Job: hold the fixed end of a drive screw on the bed of a linear stage and pass its thrust into the bed. That is 722 N either way in work and 1,020 N in a stall.

The screw's axis is 25 above the bed. Two angular contact bearings, each 12 x 24 x 6, sit side by side on it. A cover on the motor side presses their outer rings toward the table side with 3.3 kN; its four M3 screws stand on a 23 mm square about the axis and reach 7.6 into the block. The screw, 16 in diameter, comes in from the table side.

The bed is 80 wide. It takes M5 screws in slots at 30 either side of the axis, and 5 mm dowels, 5 deep, at 20 either side, in one line across.

At the end of travel, screw heads on the carriage strike the table side, up to 23.5 from the axis. Block and cover together have 20 mm along the axis. Quantity 1,200 a year, indoors.

Thrust 25 mm above the bed tries to tip the block, so the foot sets its thickness. At 15 mm, with two M5 screws pulling about 5 kN each, the foot stays shut to 10,000 × (15/6) / 25 = 1,000 N and tips only at 3,000 N. A stall just passes the first figure. The foot's edges have no chamfers, to keep its full width.

Both bearings share one 24 mm bore, 13 deep, against a lip 2 thick with a 22 mm opening. Clamp and stall together shear the lip at 4,320 / (π × 24 × 2) = 29 MPa, easy for 6061-T6.

The M5 screws drop down 10 mm bores to seats 14.5 above the foot, so short screws do. Their pull carries the thrust by friction: 0.15 × 10,000 = 1,500 N, against 1,020 N in a stall. Two dowels, pressed 7 into the foot and a slip fit in the bed, set the block's place. The block is 80 x 44 and milled; foot, bearing seat and cover face come from one set-up, which holds the axis height. Two 12 mm holes cross it at that height.

The part in build123d (millimetres):

```python
"""Bearing block. Table side on z = 0, motor side up; the screw's axis is at x = y = 0 and the foot at y = -25. BASE_H and AXIS_Z count from the bed's underside. The foot has no chamfers, so that its whole width stands against tipping."""

import math
from build123d import *

PITCH = {2.5: 0.45, 3: 0.5, 4: 0.7, 5: 0.8, 6: 1.0}
CLEARANCE = {2.5: 2.7, 3: 3.4, 4: 4.5, 5: 5.5}
EDGE = 0.8  # chamfer round the block's two faces, except at the foot
LEAD_IN, SEAT_LEAD_IN = 0.3, 0.5  # chamfers at the mouths of holes, and of the bearing seat and screw bores
CORNER = 1  # radius on the short edges of milled pieces
DOWEL_SEAT = 7
DOWEL_DRILL = 4.8
DOWEL_PRESS = 4.98
DOWEL_DRILL_DEPTH = DOWEL_SEAT + 1
WIDTH = 80
BASE_H = 20
CELL = 20
CORE_X = [CELL * (i - 1.5) for i in range(4)]
PORT_X = (-CELL, CELL)
RAIL_X = CORE_X[-1]
AXIS_Z = 45
SIDE_HOLE = 12
SIDE_HOLE_SINK = 15
BLOCK_T = 15
BLOCK_H = 44
BLOCK_BORE, BLOCK_FOOT = 10, 14.5
BLOCK_LIP, BLOCK_LIP_T = 22, 2
FIXED_BEARING = (12, 24, 6)  # a matched pair of angular contact 7901, back to back and ring to ring
COVER_HOLES = 23
COVER_THREAD = 8.5
MAX = (Align.CENTER, Align.CENTER, Align.MAX)


def grid(across, along, x=0, y=0):
    """Four corners of a rectangle about (x, y), in the order a tool goes round them."""
    return [(x + i * across / 2, y + j * along / 2) for i, j in ((-1, -1), (1, -1), (1, 1), (-1, 1))]


FOOT_DOWELS = [(x, 0) for x in PORT_X]
SIDE_HOLES = [(x, 0) for x in (-RAIL_X, RAIL_X)]
COVER_SCREWS = grid(COVER_HOLES, COVER_HOLES)


def tap_drill(d):
    return round(d - PITCH[d], 2)


def drill_depth(d, thread):
    """Full-diameter depth of the drilled hole under a blind thread."""
    return math.ceil(2 * (thread + 3 * PITCH[d])) / 2


def top(z):
    """A face that looks up, at height z."""
    return Plane.XY.offset(z)


def underside(z=0):
    """A face that looks down; x stays as it is and y turns round."""
    return Plane(origin=(0, 0, z), x_dir=(1, 0, 0), z_dir=(0, 0, -1))


def holes(face, points, d, depth, lead_in=LEAD_IN):
    """Flat-bottomed holes with chamfered mouths, sunk into the part being built."""
    with Locations(face), Locations(*points):
        Cylinder(d / 2, depth, align=MAX, mode=Mode.SUBTRACT)
        if lead_in:
            Cone(d / 2, d / 2 + lead_in, lead_in, align=MAX, mode=Mode.SUBTRACT)


def blind_drillings(face, points, d, depth):
    """Drilled blind holes, with the drill's point."""
    holes(face, points, d, depth, 0)
    with Locations(face.offset(-depth)), Locations(*points):
        Cone(0, d / 2, 0.3 * d, align=MAX, mode=Mode.SUBTRACT)


def blind_threads(face, points, d, thread):
    """Tapped blind holes: the thread and the drilled hole under it."""
    holes(face, points, d, thread)
    blind_drillings(face, points, tap_drill(d), drill_depth(d, thread))


def dowel_seats(face, points):
    """Reamed blind holes; a dowel is pressed in as far as the reamer went."""
    holes(face, points, DOWEL_PRESS, DOWEL_SEAT)
    blind_drillings(face, points, DOWEL_DRILL, DOWEL_DRILL_DEPTH)


foot = Plane(origin=(0, BASE_H - AXIS_Z, BLOCK_T / 2), x_dir=(1, 0, 0), z_dir=(0, -1, 0))
crown = Plane(origin=(0, BASE_H + BLOCK_H - AXIS_Z, BLOCK_T / 2), x_dir=(1, 0, 0), z_dir=(0, 1, 0))
with BuildPart() as block:
    with BuildSketch() as outline:
        with Locations((0, BASE_H - AXIS_Z)):
            Rectangle(WIDTH, BLOCK_H, align=(Align.CENTER, Align.MIN))
        fillet(outline.vertices().group_by(Axis.Y)[-1], CORNER)
    extrude(amount=BLOCK_T)
    layers = block.edges().group_by(Axis.Z)
    chamfer(layers[0].sort_by(Axis.Y)[1:] + layers[-1].sort_by(Axis.Y)[1:], EDGE)
    holes(underside(), [(0, 0)], BLOCK_LIP, BLOCK_T)
    holes(top(BLOCK_T), [(0, 0)], FIXED_BEARING[1], BLOCK_T - BLOCK_LIP_T, SEAT_LEAD_IN)  # H7 seat of two 7901
    blind_threads(top(BLOCK_T), COVER_SCREWS, 3, COVER_THREAD)
    holes(underside(), SIDE_HOLES, SIDE_HOLE, BLOCK_T, (SIDE_HOLE_SINK - SIDE_HOLE) / 2)
    holes(top(BLOCK_T), SIDE_HOLES, SIDE_HOLE, 1)
    holes(crown, SIDE_HOLES, BLOCK_BORE, BLOCK_H - BLOCK_FOOT, SEAT_LEAD_IN)
    holes(crown, SIDE_HOLES, CLEARANCE[5], BLOCK_H, 0)
    dowel_seats(foot, FOOT_DOWELS)

result = block.part
```
